- Holds the power and signal connections on top of a servo motor; 3,000 a year.
- Datum: flange face (stations) and shaft axis (heights, sides).
- Motor: pad at height 60, 72 wide, to station 241; M4 threads at 203 and 231, ±26; cable holes 16 at (212, 6), 12 at (212, −12) and (229, −12); 1.5 sponge gasket. The body elsewhere reaches 59.
- Cables from the flange side: M25 x 1.5 gland; M23 receptacle with a 20 mm body, 35 square base and four M3 screws on a 28.3 square. On the same side, an M3 leak-test hole and an M4 bonding screw.
- Inside: three-pole block 22 x 66, 18.5 high with its guard, M4 screws 56 apart, fed from its rear by three 2.8 mm leads; M5 earth screw; two signal sockets, one M3 each.
- Lid: four M4 screws, 83 x 98 apart, on sponge.
- Limits: station 310, height 130.
- 272 V, IP54, knocks.

Knocks and earthing ask for metal, and thin walls with many bosses ask for die casting: A380, 3.5 thick. The front wall is 5, because it carries the M25 thread; that is still only 3.3 turns. This wall stands square to the shaft and so has no draft outside; a slide in the die must form it. Its two large holes are machined after casting.

The box is 96 x 111 and reaches from 65.5 to 108 in height. A smaller foot stands on the pad and lifts the rest 6.5 clear of the body.

Stops 1 mm high round the foot screws squeeze the sponge by a third and touch the motor metal to metal, which carries the earth. The screws go in from inside.

The terminal block stands on bosses 11 high, so the leads can pass under it and turn up to its rear screws. The lid's screws go into four corner columns, cored from below to avoid thick metal.

The model, in FreeCAD:

```python
"""Terminal box.

The origin lies on the foot's underside, at station 228 and height 61; x runs along the shaft to the rear, y to the side and z up.
"""

import FreeCAD as App
import Part
from FreeCAD import Vector
from math import radians, sqrt, tan

PITCH = {3: 0.5, 4: 0.7, 5: 0.8, 6: 1, 8: 1.25}
CLEAR = {3: 3.4, 4: 4.5, 5: 5.5}
LID_TAP = 9
BLOCK_TAP = 9
BOND_TAP = 7
BOX_FRONT, BOX_L, BOX_W, BOX_BOTTOM, BOX_TOP, BOX_R, BOX_DRAFT = 180, 96, 111, 65.5, 108, 3.5, 0.75
BOX_WALL, BOX_FRONT_WALL, BOX_CORE_DRAFT, COLUMN_W = 3.5, 5, 1.2, 13
COLUMN_CORE_D, COLUMN_CORE_L = 6.2, 28
FOOT_FROM, FOOT_TO, FOOT_W, PAD_TOP = 193, 241, 72, 60
GASKET_FITTED = 1
FOOT_STOP_D = 9
LID_SCREW_INSET = 6.5
FOOT_SCREWS = [(s, y) for s in (203, 231) for y in (-26, 26)]  # station, side
POWER_HOLE, SIGNAL_HOLE, SENSOR_HOLE = (212, 6, 16), (229, -12, 12), (212, -12, 12)  # station, side, diameter
ROOF_HOLES = (POWER_HOLE, SIGNAL_HOLE, SENSOR_HOLE)
ENTRY_Y, ENTRY_Z, ENTRY_D, ENTRY_PITCH, ENTRY_TAP = 32, 90, 25, 1.5, 9  # for an EN 60423 M25 x 1.5 gland
PLUG_Y = -19
PLUG_Z = 90
PLUG_SCREWS = 28.3
PLUG_HOLE = 20
BOND_SCREW, TEST_SCREW = (-50.5, 70.5), (14.5, 104.5)  # side, height
BLOCK_AT = (245, 8)
BLOCK_SCREWS = 56
EARTH_AT = (222, 43)
BOSS_D = 10
BOSS_H = 11
SOCKET_Y = -28
EAR_AT = (8.5, -8.5)
SOCKET_BOSS_D = 7
SOCKET_BOSS_H = 6
SOCKET_TAP = 5.5
BOX_MID, FOOT_Z = BOX_FRONT + BOX_L / 2, PAD_TOP + GASKET_FITTED
BOX_H, BOX_UNDER = BOX_TOP - FOOT_Z, BOX_BOTTOM - FOOT_Z
BOX_FLOOR = BOX_UNDER + BOX_WALL
BOSS_TOP = BOX_FLOOR + BOSS_H
FOOT_HOLES = [(station - BOX_MID, side) for station, side in FOOT_SCREWS]
LID_SCREWS = [(i * (BOX_L / 2 - LID_SCREW_INSET), j * (BOX_W / 2 - LID_SCREW_INSET)) for i in (-1, 1) for j in (-1, 1)]
BLOCK_BOSSES = [(BLOCK_AT[0] - BOX_MID, BLOCK_AT[1] + j * BLOCK_SCREWS / 2) for j in (-1, 1)]
EARTH_BOSS = (EARTH_AT[0] - BOX_MID, EARTH_AT[1])
PLUG_HOLES = [(PLUG_Y + i * PLUG_SCREWS / 2, PLUG_Z + j * PLUG_SCREWS / 2) for i in (-1, 1) for j in (-1, 1)]
SOCKETS = [(station - BOX_MID, SOCKET_Y) for station, _, _ in (SIGNAL_HOLE, SENSOR_HOLE)]
SOCKET_BOSSES, SOCKET_Z = [(x + EAR_AT[0], y + EAR_AT[1]) for x, y in SOCKETS], BOX_FLOOR + SOCKET_BOSS_H


def slope(angle):
    return tan(radians(angle))


def outline(points, z):
    """A closed wire at height z through (x, y, corner radius); all its corners are square."""
    corners = [Vector(x, y, z) for x, y, _ in points]
    arcs = []
    for i, (_, _, radius) in enumerate(points):
        corner = corners[i]
        back = (corners[i - 1] - corner).normalize()
        ahead = (corners[(i + 1) % len(corners)] - corner).normalize()
        middle = corner + (back + ahead) * (radius * (1 - 1 / sqrt(2)))
        arcs.append((corner + back * radius, middle, corner + ahead * radius))
    edges = []
    for i, arc in enumerate(arcs):
        edges.append(Part.Arc(*arc).toShape())
        edges.append(Part.LineSegment(arc[2], arcs[(i + 1) % len(arcs)][0]).toShape())
    return Part.Wire(edges)


def rounded_rectangle(x_from, x_to, width, radius, z):
    y = width / 2
    return outline([(x_to, y, radius), (x_from, y, radius), (x_from, -y, radius), (x_to, -y, radius)], z)


def drill_depth(size, thread):
    """Full-diameter depth of the core hole under a blind thread."""
    return thread + 3 * PITCH[size]


def tapped_hole(size, thread):
    """A blind tapped hole from z = 0 down: the thread, the rest of the core hole, the drill's point."""
    core, deep = (size - PITCH[size]) / 2, drill_depth(size, thread)
    point = core / slope(59)
    hole = Part.makeCylinder(size / 2, thread, Vector(0, 0, -thread))
    rest = Part.makeCylinder(core, deep - thread, Vector(0, 0, -deep))
    tip = Part.makeCone(0, core, point, Vector(0, 0, -deep - point))
    return hole.fuse([rest, tip]).removeSplitter()


def box_room(z, inset=0):
    """The inside of the box at its rim, round the four screw columns, drawn in by inset."""
    rear, front, side = BOX_L / 2 - BOX_WALL - inset, BOX_FRONT_WALL + inset - BOX_L / 2, BOX_W / 2 - BOX_WALL - inset
    x, y = BOX_L / 2 - COLUMN_W - inset, BOX_W / 2 - COLUMN_W - inset
    half = [(rear, y, 1.5), (x, y, 6), (x, side, 1.5), (-x, side, 1.5), (-x, y, 6), (front, y, 1.5)]
    return outline([*half, *((u, -v, r) for u, v, r in reversed(half))], z)


def box_plan(z, taper=0):
    """The outside of the box; sides and back are drawn in by taper, the front stays square to the shaft."""
    return rounded_rectangle(-BOX_L / 2, BOX_L / 2 - taper, BOX_W - 2 * taper, BOX_R, z)


def foot_plan(z, inset=0):
    return rounded_rectangle(FOOT_FROM - BOX_MID + inset, FOOT_TO - BOX_MID - inset, FOOT_W - 2 * inset, 6 - inset, z)


def front_hole(side, height, diameter, depth):
    """A round hole into the box's front wall."""
    return Part.makeCylinder(diameter / 2, depth, Vector(-BOX_L / 2, side, height - FOOT_Z), Vector(1, 0, 0))


def terminal_box_shape():
    box = Part.makeLoft([box_plan(BOX_H), box_plan(BOX_UNDER, (BOX_H - BOX_UNDER) * slope(BOX_DRAFT))], True, True)
    foot = Part.makeLoft([foot_plan(BOX_UNDER), foot_plan(0, BOX_UNDER * slope(3))], True, True)
    box = box.fuse(foot).removeSplitter()
    room = Part.makeLoft([box_room(BOX_H), box_room(BOX_FLOOR, (BOX_H - BOX_FLOOR) * slope(BOX_CORE_DRAFT))], True, True)
    box = box.cut(room).removeSplitter()
    foot_room = Part.makeLoft([foot_plan(BOX_FLOOR, BOX_WALL), foot_plan(BOX_WALL, BOX_WALL + BOX_UNDER * slope(4))], True, True)
    box = box.cut(foot_room).removeSplitter()
    for level in (BOX_FLOOR, BOX_WALL):
        floor = [f for f in box.Faces if f.BoundBox.ZLength < 0.01 and abs(f.CenterOfMass.z - level) < 0.01][0]
        box = box.makeFillet(1, floor.OuterWire.Edges)
    # stops under the foot, and bosses for the terminal block, the earth screw and the signal sockets
    bosses = [Part.makeCone(FOOT_STOP_D / 2 - 0.1, FOOT_STOP_D / 2, GASKET_FITTED, Vector(x, y, -GASKET_FITTED)) for x, y in FOOT_HOLES]
    for x, y in (*BLOCK_BOSSES, EARTH_BOSS):
        bosses.append(Part.makeCone(BOSS_D / 2 + BOSS_H * slope(3), BOSS_D / 2, BOSS_H, Vector(x, y, BOX_FLOOR)))
    for x, y in SOCKET_BOSSES:
        bosses.append(Part.makeCone(SOCKET_BOSS_D / 2 + SOCKET_BOSS_H * slope(3), SOCKET_BOSS_D / 2, SOCKET_BOSS_H, Vector(x, y, BOX_FLOOR)))
    box = box.fuse(bosses).removeSplitter()
    # the screw columns are cored from below
    cores = []
    for x, y in LID_SCREWS:
        place = Vector(x - x / abs(x), y, BOX_UNDER)
        cores.append(Part.makeCone(COLUMN_CORE_D / 2, COLUMN_CORE_D / 2 - COLUMN_CORE_L * slope(1.5), COLUMN_CORE_L, place))
    # cable ways in the foot
    for station, side, diameter in ROOF_HOLES:
        cores.append(Part.makeCone(diameter / 2, diameter / 2 + BOX_WALL * slope(5), BOX_WALL, Vector(station - BOX_MID, side, 0)))
    return box.cut(cores).removeSplitter()


box = terminal_box_shape()

# holes for sockets, terminal block, earth screw, lid and foot
holes = [tapped_hole(3, SOCKET_TAP).translated(Vector(x, y, SOCKET_Z)) for x, y in SOCKET_BOSSES]
holes += [tapped_hole(4, BLOCK_TAP).translated(Vector(x, y, BOSS_TOP)) for x, y in BLOCK_BOSSES]
holes.append(tapped_hole(5, BLOCK_TAP).translated(Vector(*EARTH_BOSS, BOSS_TOP)))
holes += [tapped_hole(4, LID_TAP).translated(Vector(x, y, BOX_H)) for x, y in LID_SCREWS]
holes += [Part.makeCylinder(CLEAR[4] / 2, 2 * BOX_FLOOR, Vector(x, y, -BOX_FLOOR)) for x, y in FOOT_HOLES]
box = box.cut(holes)

# front wall: cable entry, connector, leak-test hole and bonding screw
holes = []
for place, diameter in [((PLUG_Y, PLUG_Z), PLUG_HOLE), (TEST_SCREW, 3), *((p, 3) for p in PLUG_HOLES)]:
    holes.append(front_hole(*place, diameter, BOX_FRONT_WALL + 2))
holes.append(front_hole(ENTRY_Y, ENTRY_Z, ENTRY_D, ENTRY_TAP))
holes.append(front_hole(*BOND_SCREW, 4, BOND_TAP))
box = box.cut(holes)
box = box.cut(front_hole(ENTRY_Y, ENTRY_Z, ENTRY_D - ENTRY_PITCH, ENTRY_TAP + 3 * ENTRY_PITCH))

result = box.removeSplitter()
Part.show(result)
```
